The operating lever of a switch box turns on its 1.5 mm sheet cover. Under the cover, a plate must bear the pivots, stop the lever and stiffen the sheet. Datum: the lever's pivot on the cover's underside; y is the lever's crosswise direction at mid-stroke.

- Pivots of 9.8 mm turn at (0, 0) and (0, -72).
- Two 9 mm sleeves, 16 mm either side of the lever's pivot on y, turn with it. Stop them 26 degrees each way.
- A 200 N pull at 87 mm gives 17.4 N m. One sleeve may take it all: 1.1 kN.
- A fork turns 5 mm below the cover. A 20 mm bronze thrust washer must fit between it and the plate.
- Keep clear of a bracket at x 15.5 to 39.5, beyond y -75, only 1.3 mm below the cover; a 12 mm stud at (25.5, 73.5); and the box's wall at y -89.5.
- 1,500 a year, indoors.

The cover's sheet is thin for a lever that can deliver 17.4 N m, so the bearing and stopping are moved to a thicker plate welded beneath it. At 2.5 mm, S235 sees 1.1 kN / (9 x 2.5 mm) = 48 MPa under one sleeve. The same thickness leaves 2.5 mm for the thrust washer above the fork.

Both pivots have 10 mm holes. The sleeves run in curved slots 10 mm wide, whose ends stop them after 52 degrees in all. Since holes and stops come from one laser cut, the swing needs no adjustment.

The plate is 68 mm wide and 150 mm long, so it joins the two pivots and spreads their load over the cover. It ends at y 64, 3.5 mm short of the stud. One lower corner is cut away to pass the bracket, which lies too close to the cover to go beneath the plate.

It stays flat, with no bends. It is tumbled, spot welded and powder coated with the pivots masked.

CAD program (FreeCAD, mm):

```python
"""Pivot plate."""

from math import cos, degrees, radians, sin

import FreeCAD as App
import Part
from FreeCAD import Vector

FRAME_T = 2.5
PIVOT_D = 10
THROW = 26
DRIVE_R = 16
SLEEVE_D = 9
RELEASE_Y = -72


def polar(r, angle):
    """A point at an angle clockwise from +y, seen from +z."""
    return Vector(r * sin(radians(angle)), r * cos(radians(angle)), 0)


def outline(*corners):
    """A plate with (x, y) and rounded (x, y, radius) corners."""
    points = [Vector(c[0], c[1], 0) for c in corners]
    s = Part.Face(Part.makePolygon(points + points[:1])).extrude(Vector(0, 0, -FRAME_T))
    for x, y, r in (c for c in corners if len(c) == 3):
        middle = Vector(x, y, -FRAME_T / 2)
        s = s.makeFillet(r, [e for e in s.Edges if e.CenterOfMass.distanceToPoint(middle) < 0.001])
    return s


def track(r, start, end, pin):
    """A curved slot whose ends stop a pin at two angles."""
    short = degrees(0.5 / r)
    a, mid, b = start + short, (start + end) / 2, end - short
    w = (pin + 1) / 2
    arcs = [
        Part.Arc(polar(r + w, a), polar(r + w, mid), polar(r + w, b)),
        Part.Arc(polar(r + w, b), polar(r, b) + polar(w, b + 90), polar(r - w, b)),
        Part.Arc(polar(r - w, b), polar(r - w, mid), polar(r - w, a)),
        Part.Arc(polar(r - w, a), polar(r, a) + polar(w, a - 90), polar(r + w, a)),
    ]
    return Part.Face(Part.Wire([c.toShape() for c in arcs])).extrude(Vector(0, 0, -FRAME_T))


def cover_holes(room=0):
    """The two pivots, and the slots whose ends stop the lever."""
    pivots = [Part.makeCylinder((PIVOT_D + room) / 2, FRAME_T, Vector(0, y, -FRAME_T)) for y in (0, RELEASE_Y)]
    return pivots + [track(DRIVE_R, a - THROW, a + THROW, SLEEVE_D + room) for a in (0, 180)]


p = outline((-34, RELEASE_Y - 14, 4), (11, RELEASE_Y - 14, 4), (11, RELEASE_Y + 2, 2), (34, RELEASE_Y + 2, 4),
            (34, 64, 10), (-34, 64, 10))
for hole in cover_holes():
    p = p.cut(hole)

result = p
Part.show(result)
```
